This plate joins two steered wheels into one axle of a 520 kg robot; we need 200 a year. Measure from its middle. The wheels' slewing rings, 120 mm outside, hang under it 240 mm to either side, each on eight M5 screws on a 105 mm circle. Each wheel brings 1.8 kN and turns ±135°, where an 8 mm pin on its gear, 85 mm from the steering axis and straight outboard of it when the wheel points ahead, must meet a stop. A 6 mm cable rises through each ring and has to get back under the plate toward the middle, within 100 mm of the ring's centre. Two upright bars, 296 x 31 x 8 mm, are welded below, centred 105 mm fore and aft. They carry the steering motors and, on one axle, a central pivot pin in 20 mm bushes. The other axle hangs on M8 screws at ±75 mm fore and aft, ±85 mm across. Chassis walls stand 226 mm apart.

The load runs from each ring to the middle, so the plate is widest there and round at the ends. It is laser-cut from 10 mm S235, which welds well to the bars.

At 218 mm wide it ends flush with the bars' outer faces and leaves 4 mm to each chassis wall. The ends have a 70 mm radius, 10 mm more than the rings.

The worst section is across the pivot bushes. There, 1.8 kN x 240 mm on plate and bars together gives 432,000 / 3,250 = about 133 MPa, under 60% of yield.

An 80 mm hole over each ring opens into an 18 mm slot toward the middle, so the cable lies within the plate's thickness and drops below at the slot's end. Pressed pins at 142° either way stop the gear's pin just past 135°. The central window removes 0.9 kg.

Holes are drilled after welding, in one jig with the bars' threads for the steering motors, because together they set the gear centres.

The model, in FreeCAD:

```python
"""Axle plate."""

import math
import FreeCAD as App
import Part
from FreeCAD import Vector

CLEAR = {3: 3.4, 4: 4.5, 5: 5.5, 6: 6.6, 8: 9, 12: 13.5}
TRACK_Y = 240
RING_PCO = 105
AXLE_T, AXLE_W, AXLE_WAIST, AXLE_END_R = 10, 218, 150, 70
STOP_PIN_R, STOP_PIN_ANGLE = 85, 142
AXLE_BOLTS = [(x, y) for x in (-75, 75) for y in (-85, 85)]


def polar(d, angles, at=(0, 0)):
    """Points on a circle, at the given angles."""
    return [(at[0] + d / 2 * math.cos(math.radians(a)), at[1] + d / 2 * math.sin(math.radians(a))) for a in angles]


def span(size, mid=0):
    return mid - size / 2, mid + size / 2


def pad(x, y, z, r):
    """A rectangle with rounded corners, extruded over z."""
    box = Part.makeBox(x[1] - x[0], y[1] - y[0], z[1] - z[0], Vector(x[0], y[0], z[0]))
    upright = [e for e in box.Edges if e.BoundBox.ZLength > (z[1] - z[0]) / 2]
    return box.makeFillet(r, upright)


def boss(d, z, at):
    return [Part.makeCylinder(d / 2, z[1] - z[0], Vector(x, y, z[0])) for x, y in at]


def slot(a, b, wide, z):
    a, b = Vector(a[0], a[1], z[0]), Vector(b[0], b[1], z[0])
    along = (b - a).normalize() * (wide / 2)
    across = Vector(-along.y, along.x, 0)
    outline = Part.Wire([
        Part.LineSegment(a - across, b - across).toShape(),
        Part.Arc(b - across, b + along, b + across).toShape(),
        Part.LineSegment(b + across, a + across).toShape(),
        Part.Arc(a + across, a - along, a - across).toShape(),
    ])
    return Part.Face(outline).extrude(Vector(0, 0, z[1] - z[0]))


def countersunk(m, z, at):
    """Clearance holes over z, with a 90 degree seat at z[1] (ISO 10642)."""
    r = 1.12 * m
    return boss(CLEAR[m], z, at) + [Part.makeCone(0, r, r, Vector(x, y, z[1] - r)) for x, y in at]


def axle_outline(z):
    """The axle plate seen from above: wide in the middle, and round about each slewing ring."""
    half, r = AXLE_W / 2, AXLE_END_R
    lean = math.atan2(AXLE_WAIST - TRACK_Y, half) + math.acos(r / math.hypot(half, TRACK_Y - AXLE_WAIST))
    touch = (r * math.cos(lean), TRACK_Y + r * math.sin(lean))
    side = [(touch[0], -touch[1]), (half, -AXLE_WAIST), (half, AXLE_WAIST), touch]
    right = [Vector(x, y, z[0]) for x, y in side]
    left = [Vector(-x, -y, z[0]) for x, y in side]
    edges = [Part.LineSegment(p, q).toShape() for p, q in zip(right, right[1:])]
    edges.append(Part.Arc(right[-1], Vector(0, TRACK_Y + r, z[0]), left[0]).toShape())
    edges += [Part.LineSegment(p, q).toShape() for p, q in zip(left, left[1:])]
    edges.append(Part.Arc(left[-1], Vector(0, -TRACK_Y - r, z[0]), right[0]).toShape())
    return Part.Face(Part.Wire(edges)).extrude(Vector(0, 0, z[1] - z[0]))


RING_ANGLES = [22.5 + 45 * k for k in range(8)]

t = (0, AXLE_T)
plate = axle_outline(t)
for side in (-1, 1):
    centre = (0, side * TRACK_Y)
    plate = plate.cut(boss(80, t, [centre]))
    plate = plate.cut(slot(centre, (0, side * (TRACK_Y - 88)), 18, t))  # the travel motor's cable
    plate = plate.cut(countersunk(5, t, polar(RING_PCO, RING_ANGLES, centre)))
    plate = plate.cut(boss(7.98, t, polar(2 * STOP_PIN_R, (side * 90 - STOP_PIN_ANGLE, side * 90 + STOP_PIN_ANGLE), centre)))
plate = plate.cut(pad(span(110), span(110), t, 20))
plate = plate.cut(boss(8, t, AXLE_BOLTS))

result = plate.removeSplitter()
Part.show(result)
```
